At the front and back of a castor frame, a cross member joins the two side tubes and catches the ends of the bearers under a water tank. The side tubes are 38 mm square with a 2 mm wall, have their inner faces at x = ±292 from the centre line, and project 10 mm beyond the cabinet; the cabinet's 1.5 mm floor lies on them and on the cross member, and the bearers, 30 mm wide, stand on that floor at x = ±255 and begin 13 mm inside the cabinet's face. The castors are at x = ±311, and with 6,000 members a year to supply, each must bear 1,130 N from one bearer end when the floor is uneven.

The member has to be level with the side tubes, so I saw it from the same stock: S235 square tube, 38 x 38 x 2 mm. It is 584 mm long and fits between them with square ends, which the welds to the side tubes close. It has no holes, and it is powder-coated with the frame.

Its outer face lines up with the ends of the side tubes, 10 mm outside the cabinet. Its inner face is then 28 mm inside, so the bearer's end lies over the last 15 mm of it. The load goes straight down into the tube and the thin floor does not have to bridge a gap.

The bearer stands 56 mm from the castor's axis. That gives 1,130 x 56 = 63,000 N mm, and on the tube's section modulus of 3,160 mm³, with its rounded corners, it is 20 MPa, low for this steel.

The model, in CadQuery:

```python
"""Cross rail. The origin is the middle of the tube: on the centre line, 9 mm inside the cabinet's face."""

import cadquery as cq

WIDTH = 660
HALF = WIDTH / 2
RAIL = 38
RAIL_WALL = 2

BORE = RAIL - 2 * RAIL_WALL

outer = (
    cq.Workplane("YZ")
    .rect(RAIL, RAIL)
    .extrude(HALF - RAIL, both=True)
    .edges("|X")
    .fillet(3)
)
bore = (
    cq.Workplane("YZ")
    .rect(BORE, BORE)
    .extrude(HALF, both=True)
    .edges("|X")
    .fillet(1)
)

result = outer.cut(bore)
```
